Where a robot arm rises out of its column's plastic cap, an open gap shows. Close it neatly.

Take the arm's axis and the cap's flat top face as datum. The arm's base is a painted casting, 132 mm in diameter at this height, and must not be touched, because the cap may shift a little against it. The cap's opening is 138.4 mm. A hose leaves the cap through a 14 mm hole, centred 83 mm from the axis, and must stay free.

Your part comes down from above, before the rest of the arm is built up, and stays with the cap. It bears no load but the cleaning cloth, and sees massage oil. 300 a year are needed.

A round gap calls for a turned ring. I make it from aluminium tube, which wastes little metal, and anodise it against oil and wiping.

A spigot of 138 mm, 4 mm long, drops into the cap's opening with 0.2 mm of play all round and centres the ring. It has a small chamfer as lead-in. Above it a flange of 148 mm rests on the cap and covers the opening's edge by 4.8 mm; adhesive holds it there. The flange ends 2 mm short of the hose's hole.

The bore is 134 mm, which leaves 1 mm to the arm's casting on every side, so the two do not rub. The flange is 4 mm high, and its outer top edge is rounded by 3 mm so that a cloth slides over it.

The model, in build123d:

```python
"""Trim ring."""

from functools import cache
from build123d import *

LEAD_IN = 0.5
RING_D = 148
RING_BORE = 134
PITCH = {2.5: 0.45, 3: 0.5, 4: 0.7, 5: 0.8, 6: 1, 8: 1.25, 12: 1.5}  # M12 is a fine thread
WORLD = Location()


def turned(profile, at=WORLD):
    """A solid of revolution about z from (diameter, z) corners; a third number chamfers that corner, a negative one rounds it."""
    with BuildPart() as body:
        with BuildSketch(Plane.XZ) as half:
            Polygon(*[(d / 2, z) for d, z, *_ in profile], align=None)
            for d, z, *edge in profile:
                if edge:
                    corner = half.vertices().sort_by_distance((d / 2, z, 0))[0]
                    chamfer(corner, edge[0]) if edge[0] > 0 else fillet(corner, -edge[0])
        revolve(axis=Axis.Z)
    return body.part.solid().moved(at)


def drill(bores):
    """Cuts the holes from the part that is being built."""
    for kind in ("flat", "drill", "ream"):
        tools = []
        for b in (b for b in bores if b.kind == kind):
            core = round(b.d - PITCH[b.d], 2) if b.thread else b.d
            mouth = [(b.sink, 0.5), (b.sink, 0), (b.d, (b.d - b.sink) / 2)] if b.sink else [(b.d, 0.5)]
            run_out = [(b.d, -b.thread), (core, -b.thread), (core, -b.depth)] if 0 < b.thread < b.depth else [(b.d, -b.depth)]
            tools.append(turned([(0, 0.5), *mouth, *run_out, (0, -b.depth - (0 if kind == "flat" else 0.2 * core))], b.at))
        if tools:
            add(tools, mode=Mode.SUBTRACT)


def round_piece(profile, bores=()):
    with BuildPart() as piece:
        add(turned(profile))
        drill(bores)
    return piece.part


def trim_ring_profile():
    return [(RING_BORE, -4), (RING_BORE + 4, -4, LEAD_IN), (RING_BORE + 4, 0), (RING_D, 0), (RING_D, 4, -3), (RING_BORE, 4, LEAD_IN)]


@cache
def make_trim_ring():
    return round_piece(trim_ring_profile())


result = make_trim_ring()
```
